An aircraft of about 10 kg stands on two legs. This part lies along the foot of each leg and keeps the aircraft from tipping forward or back.

Requirements, measured from its middle:
- The leg's fitting grips it from -23 to +23 mm, in a round bed of 16 mm. An M3 screw crosses it there, level with its axis.
- A rubber cap grips each end over 30 mm, in a bore of 15.4 mm. The cap stands on the ground with a band 28 mm across, whose middle is 11.5 mm in from the part's end.
- The two bands must be at least 280 mm apart. With its caps, which add 6 mm at each end, the part must stay under 400 mm.
- Hard level landing: 157 N on each leg.
- Wet grass, gravel and tarmac. 600 a year.

With 340 mm of tube the caps' bands stand 317 mm apart, and the whole measures 352 mm over its caps. Both limits are kept.

The fitting's bed fixes the outside at 16 mm. In a hard landing where the ground is hollow under the fitting, each cap pushes up with 79 N, 135 mm out from the fitting's mouth: 10.7 N m. With a bore of 12 mm the section has 275 mm³, so the stress is 39 MPa. Phenolic laminate tube bears that, is light and does not corrode. It also gives: with a modulus of 7 GPa each end would bend by about 4 mm under 79 N. On tarmac it gets only 2.8 mm, for the caps hold the axis 14 mm up and the fitting's mouths reach 11.2 mm below it. That much softens the blow; from about 52 N on each cap the fitting touches the ground and takes the rest. A landing on one cap alone would double the stress, and is the case to try out.

The tube is sawn from stock. Two opposite holes of 3.4 mm at its middle let the M3 screw through, so the skid can neither slide nor turn in its fitting. They lie near the height of the axis, where bending stresses the wall least.

CAD program (CadQuery, mm):

```python
"""Skid."""

import cadquery as cq

CLEAR = {2.5: 2.9, 3: 3.4, 4: 4.5, 6: 6.6}
SKID_D = 16
SKID_BORE = 12
SKID_LENGTH = 340
TEE_SCREW_Z = (0, 26)


def cross_drilling(d, z):
    return cq.Workplane("XZ").center(0, z).circle(CLEAR[3] / 2).extrude(d / 2, both=True)


skid = (
    cq.Workplane("YZ")
    .circle(SKID_D / 2)
    .circle(SKID_BORE / 2)
    .extrude(SKID_LENGTH / 2, both=True)
    .cut(cross_drilling(SKID_D, TEE_SCREW_Z[0]))
)

result = skid
```
